The owner of a spraying drone adds a terrain radar, which must look straight down from ahead of the liquid tank. Design what carries it.

Datum: midway between two M4 threads in the tank's flat underside, 52 mm apart across the craft; y runs forward.

- Radar: about 0.1 kg, fixed by four M4 screws round a centre at y = 55. Two lie 9 mm ahead of and behind that centre, two 11 mm to its left and right.
- The tank's flat underside ends about 10 mm ahead of the threads.
- Behind them, a flow meter begins at y = −11.
- Landing shocks of 10 g.
- The radar must stay level.
- Spray and mud from below.
- 200 a year.

Both the tank's underside and the radar are level, so a flat plate joins them without a bend. It is routed from phenolic laminate, which does not corrode, and drilled.

At 10 g the radar weighs 10 N. Over 55 mm this is 0.55 N m, and the 42 mm wide tongue of 4 mm sheet sees about 5 MPa. Strength is no issue; the thickness is there to hold the radar level.

The plate is 88 mm wide at the tank, which leaves 18 mm outside each screw, and narrows to the tongue that carries the radar. Its rear edge stops 9 mm behind the screws, 2 mm short of the flow meter. The front is well rounded and ends at y = 70.

All six holes are 4.5 mm, so the radar can be squared up before tightening. The upper face is plain. A pocket between the two groups would have no task: nothing sits there, and it would cost an extra cut and hold spray.

The part in CadQuery (millimetres):

```python
"""Radar bracket.

The origin is midway between the two tank screws, on the plate's lower face; the tank lies on z = 4.
Here y runs to the rear, against the brief: the radar's centre is at y = -55.
RADAR_Y is the screws' place along the whole craft, and does not shape the plate.
"""

import cadquery as cq

CLEAR = {3: 3.4, 4: 4.5, 5: 5.5}
RADAR_Y, RADAR_T = -203, 4
RADAR_SCREWS = [(x, RADAR_Y) for x in (-26, 26)]


def both_sides(half):
    """Rows (x, y, radius) of the right half, front to back, as the points of the whole."""
    return [(x, y) for x, y, _ in half] + [(-x, y) for x, y, _ in reversed(half)]


RADAR_PLAN = [(21, -70, 20), (21, -38, 6), (30, -26, 6), (44, -22, 4), (44, 9, 4)]
RADAR_HOLES = [(0, -64), (11, -55), (0, -46), (-11, -55)]


bracket = cq.Workplane("XY").polyline(both_sides(RADAR_PLAN)).close().extrude(RADAR_T)

for x, y, radius in RADAR_PLAN:
    bracket = (
        bracket.edges("|Z")
        .filter(lambda e: abs(abs(e.Center().x) - x) < 0.01 and abs(e.Center().y - y) < 0.01)
        .fillet(radius)
    )

bracket = (
    bracket.faces(">Z")
    .workplane(origin=(0, 0, 0))
    .pushPoints([(x, 0) for x, _ in RADAR_SCREWS] + RADAR_HOLES)
    .hole(CLEAR[4])
)

result = bracket
```
